A sliding armrest needs a spring that clicks it into five positions and holds it there against a push of about 20 N. The spring lies in a recess 62 mm long and 13.2 wide, on two ribs 4.2 mm wide whose middles are 61 apart, with free space between them below; above it slides a row of notches at 10 mm pitch, each a 4.7 mm radius and 1 mm deep, whose deepest points are 3.4 mm above the ribs' tops. Hands move it now and then for ten years indoors, and 60,000 are needed a year.

A strip bridging the two ribs can bow down into the space between them, so I use a leaf with a hump in its middle. It is 61 mm long, 12 wide and 0.7 thick, and simply lies in the recess. The hump's outer radius is 4.7 mm, to fill a notch, and its flanks rise at 35°. It stands 3.9 mm high, so it is pressed down by 0.5 in a notch and by 1.5 between notches.

Taken as a flat strip over 57 mm, the stiffness is 48 × 206,000 × 0.343 / 57³ ≈ 18 N/mm. That gives 9 N in the notch and 27 N on top, and about 390 MPa, which is easy for spring steel. The sliding force depends on friction too, so it has to be tried. The leaf is stamped from hard strip, so the inner bend radius is a generous 4 mm.

CAD program (CadQuery, mm):

```python
"""Detent spring."""

from math import cos, radians, tan
import cadquery as cq

LEAF_L, LEAF_W, LEAF_T, LEAF_R, LEAF_ANGLE, HUMP = 61, 12, 0.7, 4, 35, 3.2


def slope(angle):
    return tan(radians(angle))


def leaf_line(z, radius):
    """One side of the leaf's strip, from corner to corner, at height z and with the hump's radius."""
    peak = HUMP + radius * (1 / cos(radians(LEAF_ANGLE)) - 1)
    foot = peak / slope(LEAF_ANGLE)
    return [(-LEAF_L / 2, z), (-foot, z), (0, z + peak), (foot, z), (LEAF_L / 2, z)]


bottom = leaf_line(0, LEAF_R)
top = leaf_line(LEAF_T, LEAF_R + LEAF_T)

leaf = cq.Workplane("XZ").polyline(bottom + top[::-1]).close().extrude(LEAF_W / 2, both=True)

# Each bend has the inner radius on one side of the strip and the outer radius on the other
inner = [top[1], bottom[2], top[3]]
outer = [bottom[1], top[2], bottom[3]]
for corners, radius in ((inner, LEAF_R), (outer, LEAF_R + LEAF_T)):
    for x, z in corners:
        leaf = leaf.edges(cq.selectors.NearestToPointSelector((x, 0, z))).fillet(radius)

result = leaf
```
